Through a toy's gearbox runs this shaft, which takes 15 mN·m at most, at up to 70 rpm. Positions are from the middle of the body, plus to the left. One gear is pressed on from the left and stops at −7.15; another is pressed on from the right, stops at −9.8 and is 5 mm long. Between them the shaft turns in a plastic plate from −7.3 to −9.65, which must also hold it endwise. A free gear with a 2.08 mm bore runs on it from +0.2 to −4.65, and a second plate with the same bore supports it from +0.35 to +4.9. Both come on from the left. A plastic sleeve is pressed on each end last, from 16 to 20.5 mm out. No running bore may be scratched during assembly. Annual quantity 200,000.

Four pieces are pressed on and three running bores pass over the shaft, so the order of diameters matters most. The ends are 1.6 mm, the running length 2.0 mm and the left gear's seat 2.4 mm. Every bore slides over the thinner knurls before it and touches only its own seat.

A 3.4 mm collar from −7.15 to −9.8 stops both gears. It is also the journal in the first plate, and the gears at its ends hold the shaft endwise.

Strength hardly matters. At the thin ends the full torque would give 16 × 15 / (π × 1.6³) = 19 MPa. Soft C10C steel is enough, and it heads well: the shanks are extruded from 2.4 mm wire and the collar is upset, with no chips. Turning 200,000 of them would waste most of a 3.4 mm bar. Knurls go under the gears and sleeves, and nickel keeps rust off.

CAD program (build123d, mm):

```python
"""Output shaft, along Z: z = 0 is the middle of the body, plus to the left. The knurls under the two gears and the sleeves add 0.1 to the diameter and aren't drawn"""

from build123d import *

DRIVE_Y = -9.8
STEEL_D = 2.0
OUTPUT_SHAFT_L, OUTPUT_END_D, OUTPUT_SEAT_D, OUTPUT_COLLAR_D = 41.0, 1.6, 2.4, 3.4  # it steps down to both ends, so every bore clears the knurls that it passes
WHEEL_PITCH = 2.5
FLOAT = 0.15
WHEEL_YS = [2.7 - k * WHEEL_PITCH for k in range(4)]  # left faces of the gearbox's four wheels; the second is the free gear on this shaft, the fourth its left gear
COVER_Y = WHEEL_YS[2] - 2 * WHEEL_PITCH
SLEEVE_Y = 16.0


def output_profile():
    """(radius, y) from the right end: sleeve seat, drive gear's seat, collar, output gear's seat, journal, sleeve seat."""
    end, step, collar = OUTPUT_SHAFT_L / 2, SLEEVE_Y - 0.8, COVER_Y + FLOAT
    thin, r, seat = OUTPUT_END_D / 2, STEEL_D / 2, OUTPUT_SEAT_D / 2
    tip = [(0, end), (thin - 0.2, end), (thin, end - 0.2), (thin, step + 0.4), (r, step)]
    return [*[(x, -y) for x, y in tip], (r, DRIVE_Y), (OUTPUT_COLLAR_D / 2, DRIVE_Y), (OUTPUT_COLLAR_D / 2, collar), (seat, collar),
            (seat, WHEEL_YS[3] - 0.4), (r, WHEEL_YS[3]), *tip[::-1]]


profile = output_profile()

with BuildPart() as body:
    with BuildSketch(Plane.XZ):
        Polygon(*profile, align=None)
    revolve(axis=Axis.Z)

result = body.part
```
